Three inductive sensors tell a cooking station whether its wok stands at cook (0°), serve (110°) or wash (150°). We need the plate that holds them.

Datum: the tilt axis and the reducer's outer face; angles from upright toward the front. The reducer has M8 threads on radius 57.5 at 45° and 225°, with a 16 mm spacer on each. The shaft turns a steel cam whose lobe is 12 mm wide, reaches radius 36.5 and has its outer face 12 mm out. The lobe points straight up at cook and turns with the wok. The shaft ends 13 mm out, and two Ø7 power leads leave its bore along the axis.

The sensors are M8 × 1, 27 mm of thread, range 2 mm, with lock nuts 13 mm across flats. Each gap must be adjustable to 1 mm. 300 a year.

Each sensor must face the lobe when the wok reaches its position, so the three holes lie at 0°, 110° and 150° on radius 31.5, well inside the lobe's reach. The closest two are 21.5 mm apart, which keeps the 13 mm nuts at least 6 mm apart.

The holes are tapped M8 × 1 in the plate itself. Turning a sensor sets its gap, one turn per millimetre, and a single nut locks it. A 4 mm plate gives four threads.

The plate is 304, laser-cut, then drilled and tapped. Its outline is a flattened octagon, 139 mm along the line of the two fixing screws and 87 mm across, so metal lies only where screws and sensors need it. A 38 mm hole in the middle lets the power leads out without rubbing, and still leaves 8.5 mm to each sensor hole.

CAD program (CadQuery, mm):

```python
"""Tilt sensor plate, about the tilt axis. Z = 0 is its inner face, 16 mm out from the reducer's outer face; Z runs outward, X up and Y to the front."""

import math
import cadquery as cq

TILT = dict(bore=35, bolts=(57.5, 4, 45), way=1, marks=(0, 110, 150))
SENSOR_PLATE_T = 4
CLEAR = {3: 3.4, 4: 4.5, 5: 5.5, 6: 6.6, 8: 9, 10: 11}


def polar(r, angle):
    return r * math.cos(math.radians(angle)), r * math.sin(math.radians(angle))


def circle_of(r, count, first=0):
    return [polar(r, first + k * 360 / count) for k in range(count)]


def sensor_r(drive):
    return drive["bore"] / 2 + 14


def sensor_spots(drive):
    return [polar(sensor_r(drive), drive["way"] * mark) for mark in drive["marks"]]


def sensor_bolts(drive):
    return circle_of(*drive["bolts"])[::2]


drive = TILT

r, wide = drive["bolts"][0] + 12, sensor_r(drive) + 12
plate = (
    cq.Workplane("XY")
    .polyline([(-r, -12), (-wide / 2, -wide), (wide / 2, -wide), (r, -12), (r, 12), (wide / 2, wide), (-wide / 2, wide), (-r, 12)])
    .close()
    .extrude(SENSOR_PLATE_T)
    .edges("|Z")
    .fillet(10)
    .rotate((0, 0, 0), (0, 0, 1), 45)
)
plate = (
    plate.faces(">Z")
    .workplane(origin=(0, 0, 0))
    .hole(drive["bore"] + 3)
    .pushPoints(sensor_bolts(drive))
    .hole(CLEAR[8])
    .pushPoints(sensor_spots(drive))
    .hole(8)
)

result = plate
```
